Two crossmembers carry a sliding seat, and something has to tie them together on the centre line. Take the top of the slide rails as z 0 and the rear fixings as x 0.

The rear crossmember offers a front face at x 18.5, flat from z -3 down to z -8.5 and rounded back above that. The front one is a plate whose underside is at z 0. On the centre line it runs from x 269 to 296.5.

A fore-and-aft load of 2,000 N acts 114 mm above the rails at the front. It pitches the front crossmember with 228 N·m, which your part shares with the two rails. You have 20 mm of height below z 0, and the whole seat frame is short of mass to spare. Rain and mud reach it. Quantity: 12,000 a year.

The load bends this piece up and down, so depth matters more than thickness. A flat strip 44 × 2.5 mm has a section modulus of 46 mm³. Turning down two edges to 11 mm raises it to about 150 mm³ for about a third more mass.

So it is an open channel in 2.5 mm S355, made in a progressive die. Being open below, it holds no water.

Its rear end butts against the rear crossmember's face. Its flat top runs under the full 27.5 mm of the front plate and ends at x = 303, 6.5 mm beyond the plate's front edge. That leaves a ledge for a weld fillet there, with another at the plate's rear edge. Two 12 mm holes are pierced in the top.

The model, in CadQuery:

```python
"""Centre channel."""

import cadquery as cq

REAR_WEB = (-17.5, 18.5)
CENTRE_T, CENTRE_W, CENTRE_H, CENTRE_FRONT, CENTRE_HOLE, CENTRE_HOLES = 2.5, 44, 11, 303, 12, (39.5, 239.5)

length = CENTRE_FRONT - REAR_WEB[1]
start = (REAR_WEB[1], 0, -CENTRE_H)

# The inside of the channel, with inside bend radii of one sheet thickness
inside = (
    cq.Workplane("XY", origin=start)
    .box(length, CENTRE_W - 2 * CENTRE_T, CENTRE_H - CENTRE_T, centered=(False, True, False))
    .edges("|X and >Z")
    .fillet(CENTRE_T)
)

channel = (
    cq.Workplane("XY", origin=start)
    .box(length, CENTRE_W, CENTRE_H, centered=(False, True, False))
    .edges("|X and >Z")
    .fillet(2 * CENTRE_T)
    .cut(inside)
    .faces(">Z")
    .workplane(origin=(0, 0, 0))
    .pushPoints([(x, 0) for x in CENTRE_HOLES])
    .hole(CENTRE_HOLE)
)

result = channel
```
